300 times a year we must join the flexible cup of a wrist reducer to a robot's forearm, inside a bearing and in very little height.

Heights are from the cup's clamping face, positive toward the forearm.
- Cup: its floor, 43 mm across, lies at -1.5. From there a boss 30 mm across ends at 0. On a 24.5 mm circle, pitched at 36°, it has eight M3 threads and, opposite each other, two 3 mm dowels standing 3.5 mm proud.
- Main bearing: bore 50 mm, from 0 to 6.
- Forearm: flat face at 6, with twelve clearance holes for M3 on a 42 mm circle, screwed from outside.
- A loose ring, 33 mm across, centres the forearm on this part. It reaches down to 4, and two of the cup's screws, opposite each other, come through it.
- A small bearing, 16 mm outside and 4 mm wide, lies on the axis from 0 to 4, shut in between cup and ring.

The joint passes 37 N m at peak, in both directions, and must never slip, as that loses the robot's zero.

Slip is the danger, and the cup's circle is small. Eight M3 screws of class 12.9 give 8 × 3.2 kN × 0.12 × 12.25 mm = 38 N m by friction, barely over the 37 N m peak. So the hub also has two reamed 3 mm holes for the dowels. Alone, they would carry 1510 N each, 214 MPa in shear.

Full torque on such screws, over a floor only 4 mm thick, calls for steel: heat-treated 42CrMo4. Six screws are countersunk into that floor. Two plain holes let the ring's screws through.

The hub is a turned ring, 49.98 mm across and 7 mm high. A skirt 1 mm deep fits over the cup's boss and centres it. A 16.02 mm bore takes the small bearing, and a recess, 33 mm across and 2 mm deep, the centring ring.

Twelve M3 threads on 42 mm run right through for the forearm. Both circles of holes are drilled in one set-up.

The part in CadQuery (millimetres):

```python
"""Wrist hub. The cup's clamping face lies at z = 24.5, and the forearm is toward +z."""

import math
import cadquery as cq

LEAD_IN = 0.5  # on seats and spigots
FIT = 0.02  # off the diameter of a spigot that slides in, and the play of a bonded seat
CLEAR = {2.5: 2.9, 3: 3.4, 4: 4.5, 5: 5.5, 6: 6.6, 8: 9.0}
SUNK_HEAD = 2.24  # ISO 10642, times the thread
J5_SET = dict(boss=30, out_pcd=24.5, out_n=10, out_m=3,
              pins=dict(d=3, pcd=24.5, turn=0))  # its two pins stand in the ring of screws
J5_BEARING = (50, 62, 6)
CROSS_BEARING = (8, 16, 5)
J5_CONTACT = 30.5
J5_HUB = dict(pilot=33, recess=2, skirt=1, pcd=42, n=12, m=3)


def ring(pcd, n, turn=0):
    angles = [math.radians(turn + 360 * k / n) for k in range(n)]
    return [(pcd / 2 * math.cos(a), pcd / 2 * math.sin(a)) for a in angles]


def pin_ring(unit):
    """Two dowels clock the cup on the hub, and keep it from slipping."""
    return ring(unit["pins"]["pcd"], 2, unit["pins"]["turn"])


def output_ring(unit):
    return [point for point in ring(unit["out_pcd"], unit["out_n"])
            if all(math.dist(point, pin) > unit["pins"]["d"] for pin in pin_ring(unit))]


J5_BEARING_Z = J5_CONTACT - J5_BEARING[2]
J5_HUB_FLOOR = J5_CONTACT - J5_HUB["recess"]
J5_HUB_LOW = J5_BEARING_Z - J5_HUB["skirt"]

spigot = (J5_BEARING[0] - FIT) / 2
boss = (J5_SET["boss"] + FIT) / 2
seat = (CROSS_BEARING[1] + FIT) / 2
pilot = J5_HUB["pilot"] / 2
skirt_lead = J5_HUB["skirt"] / 4

J5_HUB_SECTION = [
    # outside
    (spigot - LEAD_IN, J5_HUB_LOW),
    (spigot, J5_HUB_LOW + LEAD_IN),
    (spigot, J5_CONTACT - LEAD_IN),
    (spigot - LEAD_IN, J5_CONTACT),
    # bore, from the top down
    (pilot + LEAD_IN, J5_CONTACT),
    (pilot, J5_CONTACT - LEAD_IN),
    (pilot, J5_HUB_FLOOR),
    (seat + LEAD_IN, J5_HUB_FLOOR),
    (seat, J5_HUB_FLOOR - LEAD_IN),
    (seat, J5_BEARING_Z + LEAD_IN),
    (seat + LEAD_IN, J5_BEARING_Z),
    (boss, J5_BEARING_Z),
    (boss, J5_HUB_LOW + skirt_lead),
    (boss + skirt_lead, J5_HUB_LOW),
]

RING_SCREWS = output_ring(J5_SET)[1::4]  # two of the flexspline's screws also hold the centring ring down
J5_HUB_SCREWS = [point for point in output_ring(J5_SET) if point not in RING_SCREWS]

floor = cq.Workplane("XY", origin=(0, 0, J5_HUB_FLOOR))
contact = cq.Workplane("XY", origin=(0, 0, J5_CONTACT))
screw = J5_SET["out_m"]

result = (
    cq.Workplane("XZ")
    .polyline(J5_HUB_SECTION)
    .close()
    .revolve(360, (0, 0, 0), (0, 1, 0))
    # flexspline
    .copyWorkplane(floor)
    .pushPoints(J5_HUB_SCREWS)
    .cskHole(CLEAR[screw], SUNK_HEAD * screw, 90)
    # centring ring
    .copyWorkplane(floor)
    .pushPoints(RING_SCREWS)
    .hole(CLEAR[screw])
    # flexspline pins
    .copyWorkplane(floor)
    .pushPoints(pin_ring(J5_SET))
    .hole(J5_SET["pins"]["d"])
    # forearm
    .copyWorkplane(contact)
    .pushPoints(ring(J5_HUB["pcd"], J5_HUB["n"]))
    .hole(J5_HUB["m"])
)
```
